The front end of a rubber track runs round a pair of wheels on one axle. The track's guide lugs pass between them. Design the wheel; both are alike.

- Datum: the outer face of the axle bearing's inner ring, which is 34 mm across. The wheel is clamped against it.
- The 25 mm axle projects 29 mm from that face. An M12 bolt in its end and a cap, 70 mm across and 5 mm thick, clamp the wheel. The cap should not stand proud.
- The track's inner side runs at a radius of 103 mm.
- Guide lugs reach to 1 mm behind the datum. Keep the rim 3 mm clear of them.
- The wheel may extend 50 mm outward.
- Track tension puts up to 3.5 kN on each wheel.
- Grit, mud, stones; 1,200 a year.

Grit and stones suit ductile iron, and 1,200 a year pays for a sand-casting pattern. The rim runs as cast, since rubber does not need a machined tread.

The hub is 30 mm long, 1 mm more than the axle, so the cap presses on the wheel and not on the axle's end. On the inner side it narrows to a 32 mm boss that touches only the bearing's inner ring. On the outside a 72 mm recess hides the cap 1 mm below the rim. Those faces and the bore are the only turned surfaces. In the bore, 3.5 kN presses with under 5 MPa.

The rim is 33 mm wide and starts 3 mm out, so it clears the lugs by 4 mm. An 11 mm web joins it to the hub, with five shallow pockets that leave 6 mm. One pocket has a 12 mm drilled hole. The sides are drafted from a parting in the web.

The part in build123d (millimetres):

```python
"""Idler wheel."""

import math
from build123d import *

CUT = Mode.SUBTRACT


def polar(r, degrees, centre=(0, 0)):
    return (centre[0] + r * math.cos(math.radians(degrees)), centre[1] + r * math.sin(math.radians(degrees)))


IDLER_R = 103
IDLER_W = 36
IDLER_FACE = 30
IDLER_BORE = 25


def xy(z):
    return Plane.XY.offset(z)


def rounded(corners, radii, closed):
    """A wire through the corners, each rounded by its radius."""
    stations = []
    for k, (at, r) in enumerate(zip(corners, radii)):
        if not r or not closed and k in (0, len(corners) - 1):
            stations.append([at])
            continue
        back, ahead = (corners[k - 1] - at).normalized(), (corners[(k + 1) % len(corners)] - at).normalized()
        half = math.acos(back.dot(ahead)) / 2
        reach = r / math.tan(half)
        stations.append([at + back * reach, at + (back + ahead).normalized() * (r / math.sin(half) - r), at + ahead * reach])
    edges = []
    for k, here in enumerate(stations):
        if len(here) == 3:
            edges.append(Edge.make_three_point_arc(*here))
        after = stations[(k + 1) % len(stations)][0]
        if (closed or k < len(stations) - 1) and (after - here[-1]).length > 1e-6:
            edges.append(Edge.make_line(here[-1], after))
    return Wire(edges)


def line(points, closed=False):
    """A wire through (u, v) or (u, v, corner radius)."""
    return rounded([Vector(p[0], p[1]) for p in points], [p[2] if len(p) > 2 else 0 for p in points], closed)


def outline(plane, points):
    with BuildSketch(plane) as sketch:
        add(Face(line(points, closed=True)))
    return sketch.sketch


def discs(plane, d, centres, t, mode=Mode.ADD):
    with BuildSketch(plane.offset(-t / 2)) as sketch:
        with Locations(*centres):
            Circle(d / 2)
    extrude(sketch.sketch, amount=t, dir=plane.z_dir, mode=mode)


def holes(plane, d, centres, depth=24):
    discs(plane, d, centres, depth, CUT)


def turned(profile, mode=Mode.ADD, at=(0, 0)):
    """A profile of (radius, z), revolved about an upright axis."""
    revolve(outline(Plane((*at, 0), x_dir=(1, 0, 0), z_dir=(0, -1, 0)), profile), Axis((*at, 0), (0, 0, 1)), mode=mode)


Z = Vector(0, 0, 1)
IDLER_POCKETS = (72, 12, -48, 192, 132)
IDLER_PARTING = 23
IDLER_RECESS = 72
CAST_STOCK = 2
IDLER_HOLE, IDLER_HOLE_D = polar(62, IDLER_POCKETS[0]), 12


def idler_casting():
    """One of an idler's two wheels, its inner hub face on z = 0. The hub's faces and bore are machined."""
    w, low, high = IDLER_W, -CAST_STOCK, IDLER_FACE + CAST_STOCK
    pocket = drafted([(51, -10, 4), (73, -15, 4), (73, 15, 4), (51, 10, 4)], 6, 15)
    pocket = pocket.fillet(2, pocket.faces().sort_by(Axis.Z)[0].edges())
    with BuildPart() as wheel:
        turned([(0, low), (15.7, low), (16, 3, 2), (24, 3, 2), (25.5, 20, 4), (92, 20, 4), (93.5, 3, 2), (IDLER_R - 0.6, 3, 2), (IDLER_R, IDLER_PARTING), (IDLER_R - 0.6, w, 3), (91, w, 1), (90, w - 3, 1),
                (81, w - 3, 1), (80, w - 5, 1), (43.5, w - 5, 1), (42.5, w - 1, 1), (38.5, w - 1, 1), (38, high, 1), (0, high)])
        add([Rot(Z=angle) * Pos(Z=w - 4) * pocket for angle in IDLER_POCKETS], mode=CUT)
    return wheel.part


def drafted(points, half, angle):
    """An outline on the parting plane z = 0, drawn out to both sides with draft."""
    with BuildPart() as body:
        extrude(outline(Plane.XY, points), amount=half, dir=Z)
        draft([f for f in body.faces() if abs(f.normal_at().Z) < 0.5], Plane.XY, angle)
        mirror(about=Plane.XY)
    return body.part


with BuildPart() as wheel:
    add(idler_casting())
    a = IDLER_BORE / 2
    turned([(0, -CAST_STOCK), (20, -CAST_STOCK), (20, 0), (a + 0.8, 0), (a, 0.8), (a, IDLER_FACE - 0.8), (a + 0.8, IDLER_FACE), (IDLER_RECESS / 2, IDLER_FACE, 0.4), (IDLER_RECESS / 2, IDLER_W), (0, IDLER_W)], CUT)
    holes(xy(IDLER_PARTING), IDLER_HOLE_D, [IDLER_HOLE])

result = wheel.part
```
